Each pivoting stator vane of a compressor is turned by a small lever, which links the vane's spindle to a ring that rotates round the casing. The spindle is 5.94 mm across with two flats 4.5 mm apart over a 1.8 mm length, and an M4 nut clamps the lever there; the ring's slot, 3.3 mm wide and 4.4 mm long, has its middle 13.75 mm from the spindle's axis, with the ring's surface 0.7 mm below the lever and 5.4 mm thick. The lever swings up to 29° in warm air with up to 100 N at the slot, and 2,304 are needed a year.

At 2,304 a year a wax tool pays, and casting gives arm, eye and pin in one piece of 17-4PH, with no riveted pin to work loose.

The eye is 10 mm across. Its hole is cored undersize, then broached to 6 mm across the round ends and 4.55 mm across the flats, because slack here would become an error in vane angle. The arm is 6 mm wide and 2 mm thick, 0.2 mm more than the flats are long, so that the nut clamps it. With 100 N at the slot, the arm bends where it leaves the eye, 10 mm away, with 100 × 10 / 12 = 83 MPa, and the pin at its root with 100 × 2.35 / 2.65 = 89 MPa. Both are low for this steel.

The pin is 3 mm across and 4 mm long. After the 0.7 mm gap it reaches 3.3 mm into the ring, and it has 0.3 mm of play across the slot, so it can turn and slide as the lever swings. With the lever straight the pin stands 0.25 mm beyond the slot's middle, and a swing of 14.5° to either side draws it in by 14 × (1 − cos 14.5°) = 0.45 mm; the slot gives it 0.7 mm each way.

The model, in CadQuery:

```python
"""Vane lever."""

import cadquery as cq

PLAY = 0.05  # in all, between the eye and the spindle's two flats
LEVER_LENGTH = 14
LEVER_THICK = 2
SPINDLE_D = 6  # nominal; the eye's round ends are cut to it
SPINDLE_FLATS = 4.5


def boss(places, d, height):
    """Round pads whose tops lie on the places."""
    return cq.Workplane("XY").pushPoints(places).circle(d / 2).extrude(-height)


def lever_eye():
    flats = cq.Workplane("XY").rect(8, SPINDLE_FLATS + PLAY).extrude(LEVER_THICK)
    return cq.Workplane("XY").circle(SPINDLE_D / 2).extrude(LEVER_THICK).intersect(flats)


def lever_body():
    arm = (
        cq.Workplane("XY")
        .center(LEVER_LENGTH / 2, 0)
        .slot2D(LEVER_LENGTH + 6, 6)
        .extrude(LEVER_THICK)
    )
    return (
        cq.Workplane("XY")
        .circle(5)
        .extrude(LEVER_THICK)
        .union(arm)
        .union(boss([(LEVER_LENGTH, 0)], 3, 4))
    )


result = lever_body().cut(lever_eye())
```
